The two floating sleeves of a duplex LC coupler (1.62 x 6.5 mm, centred on the mating plane) need shutting in from the rear, and the two rear ports need dividing. Origin: mating plane, mid-width, mid-height; rear is -y.

Fibres: x ±3.125, z -1.7. Ports 4.60-4.75 square from y -1 to -14.6; tubes 2.92 outside, 1.45 entry, tips at y -4. Above each port the plug needs a width of 3.45 up to z 2.8 for its key, and of 4.8 from z 1.5 to 2.8, behind y -7.4, for its latch ears.

The body's pocket ends at y 0. At its mouth: 10.96 wide, floor z -4.05, ceiling z 0.65 (2.8 within x ±3.12), foot grooves 11.8 x 0.9; 0.1 degree draft. Centre grooves, 0.5 degree: roof 1.0 wide to z 4.05, floor 1.5 wide to z -4.25. Windows: y -4.5 to -6.6 (roof), -10.5 to -12.6 (floor). Cones 3.2 x 0.4, 10 degrees, round both fibres. Fingers need the top corner behind y -12.8, above z 3.2.

A dust cap pulls 15 N. V-0, 500,000 yearly.

One moulding does both jobs: a 1.0 plate with two tubes, and a divider about 1.55 wide that runs back between the ports. The tubes' walls are 0.58, so I use unfilled PA6 V-0, which fills them; it is injection moulded, pulled along the fibres.

Each bore is 1.75, so the sleeve floats by 0.13, and a lip with the 1.45 entry keeps it in. A funnel at the joint leads the sleeve in. Conical seats, 0.01 larger all round than the body's cones, set the tubes in line; sideways everything else is 0.03 clear, so the cones decide.

A tongue above and a keel below guide it in. Each carries a ramped wedge with a square back, which drops into its window with 0.05 of play. They catch by 0.2 in the roof and 0.3 in the floor, about 0.59 mm² together, so 15 N gives 25 MPa if both share it. The top rear corner is scooped away for fingers. The tongue ends at y -12.8, where the scoop begins, down to the divider's top at z 2.77. If it ran on to the mouth, the scoop would leave a nib of it between z 2.77 and 3.2: up to 0.2 thick and 0.9 wide, just behind the place where the tongue narrows to 0.6, so it would hook the mould by 0.15 a side.

CAD program (CadQuery, mm):

```python
"""Insert. The rear sleeve tubes on their plate, and the divider of the rear ports with its tongue and keel."""

import cadquery as cq
from math import radians, tan

DRAFT, PORT_DRAFT = 0.5, 0.1  # the LC standard allows 0.2 at most in a port
SLOPE, PORT_SLOPE = tan(radians(DRAFT)), tan(radians(PORT_DRAFT))
EDGE_R = 0.2
BODY_L = 29.2
BODY_H = 9.4
FLANGE_W = 14.9
MOUTH = BODY_L / 2
TOP = BODY_H / 2
SCOOP_Y, SCOOP_Z, SCOOP_R = 12.8, 3.2, 2.7
PITCH, AXIS_Z = 6.25, -1.7
WALL = 1.0  # from the mating plane to the bottom of a port
FLARE = PORT_SLOPE * (MOUTH - WALL)
PORT = 4.66 + 2 * FLARE  # 4.66 at the bottom, 4.71 at the mouth
PORT_R, KEY_W, EAR_W, LEVER_W = 0.3, 3.45, 4.8, 2.65
FLOOR_Z, CEILING_Z = AXIS_Z - PORT / 2, AXIS_Z + PORT / 2
LEDGE_Z, EAR_Z, LEVER_Z = 1.5, 2.8, -FLOOR_Z
LEAD_W, LEAD_H, LEAD_L, LEAD_ANGLE = 3.75, 2.2, 1.5, 6
WINDOW_Y0 = 7.4
RAMP_Y = 4.0
TUBE_D, TUBE_Y, BORE_D, BORE_Y, ENTRY_D, ENTRY_LEAD = 2.92, 4.0, 1.75, 3.35, 1.45, 0.2
SLEEVE_LEAD = 0.3
CHANNELS = (-PITCH / 2, PITCH / 2)
RAIL_W, RAIL_H, GROOVE_W = 11.8, 0.9, 1.0
TONGUE_END_W, TONGUE_END_L = 0.6, 0.8  # the tongue fills its groove, and narrows at its end
KEEL, KEEL_W = 0.2, 1.5  # the divider's foot runs in a groove in the floor, so deep and wide
FIT, WEDGE_PLAY, PLATE_LEAD = 0.03, 0.05, 0.15  # round plate, tongue and keel, behind the wedges when it is home, and the plate's chamfer
SPIGOT_D, SPIGOT_L, SPIGOT_ANGLE, SPIGOT_FIT = 3.2, 0.4, 10, 0.01  # a cone round each bore centres its two halves
LOCK_Y1 = -6.6
WEDGE_Y, WEDGE_L, WEDGE_LAND, WEDGE_Z = LOCK_Y1 + WEDGE_PLAY, 1.8, 0.7, 4.25  # the upper wedge catches by 0.2 in the stiff roof
STAGGER, KEEL_WEDGE_Z = 6.0, -4.55  # the lower one catches by 0.3, so much nearer the mouth, where the floor gives


def tapers(start, draft, rows, radius=0):
    """Drafted bars that narrow away from y = start, to both sides of the middle. A row: x, width, bottom, top, y of its end."""
    bars = cq.Workplane()
    for x, width, bottom, top, end in rows:
        way = 1 if end > start else -1
        section = cq.Sketch().push({(-x, 0), (x, 0)}).rect(width, top - bottom).reset()
        if radius:
            section = section.vertices().fillet(radius).reset()
        plane = cq.Plane(origin=(0, start, (bottom + top) / 2), xDir=(-way, 0, 0), normal=(0, way, 0))
        bars = bars.union(cq.Workplane(plane).placeSketch(section).extrude(abs(end - start), taper=draft))
    return bars


def ports():
    """The room of two LC ports at the rear: for the plug's frame, key, latch ears and lever."""
    x = PITCH / 2
    room = tapers(-MOUTH, PORT_DRAFT, [(x, PORT, FLOOR_Z, CEILING_Z, -WALL)])
    room = room.union(tapers(-MOUTH, PORT_DRAFT, [(x, KEY_W, AXIS_Z, EAR_Z, -WALL), (x, EAR_W, LEDGE_Z, EAR_Z, -WINDOW_Y0),
                                                  (x, LEVER_W, LEDGE_Z, LEVER_Z, -WINDOW_Y0)]))
    for x in CHANNELS:  # the roof follows the lever down
        ramp = (
            cq.Workplane("YZ", origin=(x, 0, 0))
            .polyline([(-WINDOW_Y0, EAR_Z - FLARE), (-RAMP_Y, EAR_Z - FLARE), (-WINDOW_Y0, LEVER_Z - FLARE)])
            .close()
            .extrude(LEVER_W / 2 - PORT_SLOPE * (MOUTH - WINDOW_Y0), both=True)
        )
        room = room.union(ramp)
    return room


def pocket(gap=0):
    """The rear ports opened into one, with grooves for the insert's rails; less a gap all round, the insert's outline."""
    floor = FLOOR_Z + gap
    room = tapers(-MOUTH, PORT_DRAFT, [(0, PITCH + PORT - 2 * gap, floor, CEILING_Z - gap, 0)], PORT_R)
    return room.union(tapers(-MOUTH, PORT_DRAFT, [(0, PITCH - 2 * gap, floor, EAR_Z - gap, 0),
                                                  (0, RAIL_W - 2 * gap, floor, FLOOR_Z + RAIL_H - gap, 0)]))


def spine(side, gap=0, width=GROOVE_W):
    """An outline of (y, z) across the middle, as wide as the groove in roof or floor less a gap at each side."""
    plate = cq.Workplane("YZ").polyline(side).close().extrude(width, both=True)
    return plate.intersect(tapers(-MOUTH, DRAFT, [(0, width - 2 * gap, -BODY_H, BODY_H, 0)]))


def turned(outline):
    """An outline of (radius, y), turned about the axis of each fibre."""
    pair = cq.Workplane()
    for x in CHANNELS:
        pair = pair.union(
            cq.Workplane("XY", origin=(x, 0, AXIS_Z)).polyline(outline).close().revolve(360, (0, 0, 0), (0, 1, 0))
        )
    return pair


def spigots(gap=0):
    """The cones on the rear of the body's middle wall; with a gap, their seats in the insert."""
    root, length = SPIGOT_D / 2 + gap, SPIGOT_L + gap
    return turned([(0, 0), (0, -length), (root - length * tan(radians(SPIGOT_ANGLE)), -length), (root, 0)])


def scoop():
    """What is cut from the rear end: room for a finger on the plugs' levers, and a lead-in between the ledges."""
    cut = (
        cq.Workplane("YZ")
        .moveTo(-MOUTH, LEDGE_Z)
        .lineTo(-MOUTH, TOP)
        .lineTo(EDGE_R - SCOOP_Y, TOP)
        .lineTo(-SCOOP_Y, TOP - EDGE_R)
        .lineTo(-SCOOP_Y, SCOOP_Z)
        .radiusArc((-MOUTH, LEDGE_Z), SCOOP_R)
        .close()
        .extrude(FLANGE_W / 2, both=True)
    )
    return cut.union(tapers(-MOUTH, LEAD_ANGLE, [(PITCH / 2, LEAD_W, LEDGE_Z - LEAD_H / 2, LEDGE_Z + LEAD_H / 2, LEAD_L - MOUTH)]))


def sleeve_tubes():
    """The two tubes that point to the rear."""
    tip = TUBE_D / 2 - PORT_SLOPE * TUBE_Y
    return turned([(0, 0), (0, -TUBE_Y), (tip - ENTRY_LEAD, -TUBE_Y), (tip, ENTRY_LEAD - TUBE_Y), (TUBE_D / 2, 0)])


def sleeve_bores(joint):
    """Each sleeve's room from y = joint to the rear: a funnel for the sleeve, the lip that keeps it in, and the ferrule's lead-in."""
    wide = BORE_D / 2 + PORT_SLOPE * BORE_Y
    return turned([(0, joint), (0, -TUBE_Y), (ENTRY_D / 2 + ENTRY_LEAD, -TUBE_Y), (ENTRY_D / 2, ENTRY_LEAD - TUBE_Y), (ENTRY_D / 2, -BORE_Y),
                   (BORE_D / 2, -BORE_Y), (wide, joint - SLEEVE_LEAD), (wide + SLEEVE_LEAD, joint)])


def wedged(base, back, tip, end=-MOUTH):
    """The outline of tongue or keel from the middle outward: an edge at base as far as y = end, and on it a wedge from y = back to the front."""
    ramp = back + WEDGE_L
    return [(0, 0), (0, base + SLOPE * ramp), (ramp, base), (back + WEDGE_LAND, tip), (back, tip), (back, base), (end, base), (end, 0)]


top = LEVER_Z - FLARE - FIT
# Two wedges snap into roof and floor
keel = spine([(y, -z) for y, z in wedged(top + KEEL, WEDGE_Y - STAGGER, -KEEL_WEDGE_Z)], FIT, KEEL_W)
tongue_end = (
    cq.Workplane("XY")
    .polyline([(TONGUE_END_W / 2, -SCOOP_Y), (GROOVE_W / 2, -SCOOP_Y), (GROOVE_W / 2, TONGUE_END_L - SCOOP_Y)])
    .close()
    .extrude(TOP)
)
# The tongue ends where the scoop begins: a nib left behind its narrow end would hook the mould
tongue = spine(wedged(top, WEDGE_Y, WEDGE_Z, -SCOOP_Y), FIT).cut(tongue_end).cut(tongue_end.mirror("YZ"))

beside = (  # the rails end with the plate
    cq.Workplane("XY")
    .pushPoints([(2 * x, -WALL - MOUTH / 2) for x in CHANNELS])
    .box(PITCH, MOUTH, BODY_H)
)
insert = (
    pocket(FIT)
    .faces(">Y").edges().chamfer(PLATE_LEAD)
    .cut(ports())
    .cut(beside)
    .union(tongue)
    .union(keel)
    .union(sleeve_tubes())
    .cut(scoop())
    .cut(spigots(SPIGOT_FIT))
    .cut(sleeve_bores(-SPIGOT_L - SPIGOT_FIT))
)

result = insert
```
